Job: the pivot on which a small plastic catch swings, fixed in a plastic lever. Quantity: 400,000 a year.

Take the lever's outer face as datum. The lever has a 1.98 mm through hole, 6.15 mm long. The catch lies over that face; it is 3 mm thick, has a 2.12 mm hole and must turn freely with 0.1 to 0.4 mm of end play. A housing wall stands 4.55 mm from the datum, so nothing may reach it. The pin may not come out of the lever's far side.

The catch loads the pin with up to 35 N across its axis, at the middle of its thickness. The mechanism is greased and works indoors. The pin goes in from the catch's side, and there is no access from the other.

With access from one side only, the pin needs its own head to keep the catch on and its own grip in the lever. Cold heading in C10C steel gives the head in one blow, and zinc plating protects it.

The shank is 2 mm in diameter. The 35 N acts 1.65 mm from the lever's face: 35 × 1.65 / 0.785 mm³ = 74 MPa in bending, which is low for this steel. The head is 3.6 mm across and 1 mm thick. Pressed in until 3.25 mm remains between head and lever, it gives the catch 0.25 mm of end play and stays 0.3 mm off the housing wall.

The shank is 9 mm long, so 5.75 mm sits in the lever and the end stays 0.4 mm inside. That part is knurled to grip the plastic. A 0.3 mm lead at the tip finds the hole.

The model, in build123d:

```python
"""Catch pin.

The origin is under the head and z runs along the shank to the tip; the lever's outer face is at z = 3.25.
The knurl is not drawn. It lies beyond that face, and its crests must pass through the catch's 2.12 mm hole.
"""

from build123d import *

PIN_D = 2
CATCH_PIN_L = 9


def poly(*points, r=0):
    with BuildSketch() as sketch:
        with BuildLine():
            Polyline(*points, close=True)
        make_face()
        if r:
            fillet(sketch.vertices(), r)
    return sketch.sketch


def revolved(*profile, plane=Plane.XZ):
    with BuildPart() as p:
        revolve(plane * poly(*profile), Axis((0, 0, 0), plane.y_dir))
    return p.part


CATCH_PIN = [(0, -1), (1.8, -1), (1.8, 0), (PIN_D / 2, 0), (PIN_D / 2, CATCH_PIN_L - 0.3), (0.8, CATCH_PIN_L), (0, CATCH_PIN_L)]

result = revolved(*CATCH_PIN)
```
